Inside an encoder, a glass disc turns just above a metal deck. One part has to keep dust off it, hold the LED over its tracks and carry the main board. Datum: the deck and the disc's axis.

The disc is 46 across, with its top at z 3.3. The tracks lie at radius 19, and the LED belongs over them at −90°. It is a can 4.7 across with a 5.4 rim, 0.3 thick, soldered to the main board and hanging 0.4 below it. The board's underside is at z 9.

In the deck are two holes, 1.6 across and 2 deep, at radius 25.4, 0° and 90°, and four M2.5 threads on a 56 circle at 45°. A detector board, 24 wide and 1 thick, lies on the deck and runs out at −90°; its screws at (±9, −27.4) must stay reachable. Keep inside radius 32. Around 100 °C; 30,000 a year.

Three jobs in one piece with pegs, bosses and a lamp seat call for a moulding. PBT-GF30 stays stiff at 100 °C. The shape opens in two plates, without slides.

The ring has a 49.2 bore, 1.6 clear of the disc all round, a 1.8 wall and a height of 9, which sets the board's level. Two pegs 1.5 across and 1.5 long place it on the deck, so the LED stands over the tracks without adjustment. Four 5.9 mm bosses let the M2.5 screws clamp board and ring together.

An arm 5 wide reaches in to the LED's seat, a sleeve that ends 1 above the disc. Its bore is 4.8, with a counterbore 0.7 deep for the rim and the 0.4 standoff.

At −90° the wall is cut away, 25 wide and 1.5 high, for the detector board to pass. That board's screws lie outside the wall, where a driver reaches them.

The model, in CadQuery:

```python
"""Holder ring. It keeps dust off the disc, holds the LED over the tracks and carries the main board."""

import math
import cadquery as cq

DRAFT = 1
CLEARANCE = {2: 2.4, 2.5: 2.9, 3: 3.4, 4: 4.5, 5: 5.5}
HUB_Z = 114.5
HUB_L = 4.5
SLIDER_L = 7
SLIDER_FLOAT = 0.4
SLIDER_Z = HUB_Z + HUB_L + SLIDER_FLOAT
ENCODER_BEARING = (8, 16, 5)  # 688
SHIM_T = 1
ENCODER_BEARING_Z = SLIDER_Z + SLIDER_L + SLIDER_FLOAT + HUB_L
BEARINGS_TOP_Z = ENCODER_BEARING_Z + 2 * ENCODER_BEARING[2] + SHIM_T
DETECTOR_T = 1.0
DECK_WELL_DEEP = 0.6
HUB_TOP_Z = BEARINGS_TOP_Z + DECK_WELL_DEEP
DECK_Z = HUB_TOP_Z - DETECTOR_T
ARRAY_T = 0.9
READ_GAP = 0.4
DISC_T = 1
DISC_Z = HUB_TOP_Z + ARRAY_T + READ_GAP
TRACK_R = 19
HOLDER_ID = 49.2
HOLDER_H = 9
HOLDER_WALL = 1.8
HOLDER_PCD = 56
HOLDER_M = 2.5
HOLDER_PEG_D = 1.5
HOLDER_PEG_L = 1.5
DETECTOR_W = 24
LED_D = 4.7
LED_RIM_D = 5.4
LED_RIM_T = 0.3
LED_STANDOFF = 0.4


def polar(radius, angle):
    return radius * math.cos(math.radians(angle)), radius * math.sin(math.radians(angle))


def four(pcd, angle):
    return [polar(pcd / 2, angle + 90 * k) for k in range(4)]


HOLDER_HOLES = four(HOLDER_PCD, 45)
HOLDER_PEGS = four(HOLDER_ID + HOLDER_WALL - 0.15, 0)[:2]

inner, top, arm = HOLDER_ID / 2, HOLDER_H, HOLDER_H - 2

holder = (
    cq.Workplane("XZ")
    .polyline([(inner, 0), (inner + HOLDER_WALL - 0.15, 0), (inner + HOLDER_WALL, top), (inner - 0.15, top)])
    .close()
    .revolve(360, (0, 0, 0), (0, 1, 0))
)

posts = cq.Workplane("XY", origin=(0, 0, top)).pushPoints(HOLDER_HOLES).circle(5.9 / 2).extrude(-top, taper=DRAFT)
pegs = cq.Workplane("XY").pushPoints(HOLDER_PEGS).circle(HOLDER_PEG_D / 2).extrude(-HOLDER_PEG_L)
holder = holder.union(posts).union(pegs)
holder = holder.faces("<Z").edges().chamfer(0.3)

led_arm = (
    cq.Workplane("XY", origin=(0, -(TRACK_R + inner + 1) / 2, top))
    .placeSketch(cq.Sketch().rect(5, inner + 1 - TRACK_R).vertices().fillet(0.5))
    .extrude(arm - top, taper=DRAFT)
)
led_boss = (
    cq.Workplane("XY", origin=(0, -TRACK_R, top))
    .circle(LED_D / 2 + HOLDER_WALL)
    .extrude(DISC_Z + DISC_T + 1 - DECK_Z - top, taper=DRAFT)
)
holder = (
    holder.union(led_arm)
    .union(led_boss)
    .copyWorkplane(cq.Workplane("XY", origin=(0, -TRACK_R, top)))
    .pushPoints([(0, 0)])
    .cboreHole(LED_D + 0.1, LED_RIM_D + 0.2, LED_STANDOFF + LED_RIM_T)
)

screws = (
    cq.Workplane("XY")
    .pushPoints(HOLDER_HOLES)
    .circle((CLEARANCE[HOLDER_M] + 0.1) / 2)
    .extrude(top, taper=0.6)
)
# the detector board reaches out through here
slot = cq.Workplane("XY", origin=(0, -inner, 0)).box(DETECTOR_W + 1, 10, DETECTOR_T + 0.5, centered=(True, True, False))

result = holder.cut(screws).cut(slot)
```
